We need the tube that carries a 145 kV outdoor bushing and holds its gas: dry air at 0.9 MPa. Heights are from the tube's lower seat.

- **Lower flange:** aluminium socket, 320.2 mm bore, from 0 to 176 mm. The ledge under it has a 290 mm bore.
- **Upper flange:** the same socket bore, from 1,346 mm to its floor at 1,401 mm.
- **Between them:** silicone sheds, moulded straight onto the tube.
- **Inside:** a live conductor on the axis, and an earthed shield 288 mm across that reaches up to 292 mm.

The line pulls sideways with 1,250 N at 1,556 mm. The tube must insulate 650 kV impulse and 275 kV for one minute between the flanges. The site has -30 to +40 °C. Volume is 1,800 a year, six to a breaker.

This part is a pressure vessel, a post and an insulator at once. Filament-wound glass-epoxy does all three. Tube is sawn from wound stock, then its outside and ends are turned, because a thin glue line needs a true surface.

The outside is 320 mm, which leaves 0.1 mm all round for adhesive in both sockets. The length of 1,401 mm runs from seat to seat.

The wall is 8 mm:

- Gas pressure gives 0.9 × 304 / (2 × 8) = 17 MPa round the tube.
- Line pull bends it most at the lower flange's mouth: 1,250 × (1,556 − 176) / 597,000 = 2.9 MPa.
- The 304 mm bore clears the earthed shield by 8 mm. A 16 mm wall would touch it.

Gas also tries to lift the upper flange off, with 0.9 × 72,600 = 65 kN. Over 55 mm of socket the glue sees 65,000 / (π × 320 × 55) = 1.2 MPa.

CAD program (CadQuery, mm):

```python
"""Insulator tube."""

import cadquery as cq

NECK_TOP = 742
BASE_T = 22
TUBE_R = 160
TUBE_WALL = 8
TUBE_TOP = 2165

bore = 2 * (TUBE_R - TUBE_WALL)
outside = 2 * TUBE_R
length = TUBE_TOP - NECK_TOP - BASE_T

result = cq.Workplane("XY").circle(outside / 2).circle(bore / 2).extrude(length)
```
